- Joins two battery packs to the four arms of an electric drone; one plate for plus, one for minus, and both should be the same piece. Datum: middle of the plate, y along it, all holes on its centre line, mm.
- Insulators: M6 at y ±110.
- Arm sockets: M6 at y ±82 and ±138.
- Battery lugs, 22 wide: M8 at y 22 and -36 on plus, 22 and -7 on minus.
- Two small ring terminals, 1 thick: M4 x 6 screws at y 58 and 44, with no access for nuts.
- Current: 530 A in hover, 1,270 A for seconds, shared equally by the four sockets.
- Closed box, damp air, no cooling draught.
- Room: 35 wide, 330 long.
- 200 a year.

Half the current flows to each end: 265 A in hover, 635 A at the peak. A copper bar of 24 x 6 mm has 144 mm². Beside a 9 mm hole 90 mm² is left, which carries 2.9 A/mm² in hover and 7.1 A/mm² for a few seconds. Over 100 mm of bar, hover makes less than 1 W of heat, so the closed box needs no draught.

The thickness also serves the small terminals. Their M4 holes are tapped straight into the copper, and the screws get 5 mm of thread without nuts.

Every plate has the lug holes of both poles. One hole stays empty on each, and plus and minus are one item in stores. The plate is 298 mm long, enough for the outermost sockets, with corners rounded to 4 mm.

Laser cutting suits 200 flat pieces a year. Tumbling takes off the burrs, and 5 µm of tin keeps the contact faces from tarnishing in damp air.

The part in build123d (millimetres):

```python
"""Bus plate."""

from build123d import *

CLEAR = {3: 3.4, 4: 4.5, 5: 5.5, 6: 6.6, 8: 9, 12: 13}
PACK_POLE_Y = 22
LUG_YS = (PACK_POLE_Y, -36, -7)
BUS_SIZE = (24, 298, 6)
BUS_POSTS = (-110, 110)
BUS_FEED_YS = (58, 44)
ARM_SOCKET_YS = (-138, -82, 82, 138)
BUS_HOLES = [([*BUS_POSTS, *ARM_SOCKET_YS], CLEAR[6]), (LUG_YS, CLEAR[8]), (BUS_FEED_YS, 4)]  # plus and minus share the piece

with BuildPart() as bus:
    with BuildSketch():
        RectangleRounded(*BUS_SIZE[:2], 4)
        for ys, d in BUS_HOLES:
            with Locations(*[(0, y) for y in ys]):
                Circle(d / 2, mode=Mode.SUBTRACT)
    extrude(amount=BUS_SIZE[2])

result = bus.part
```
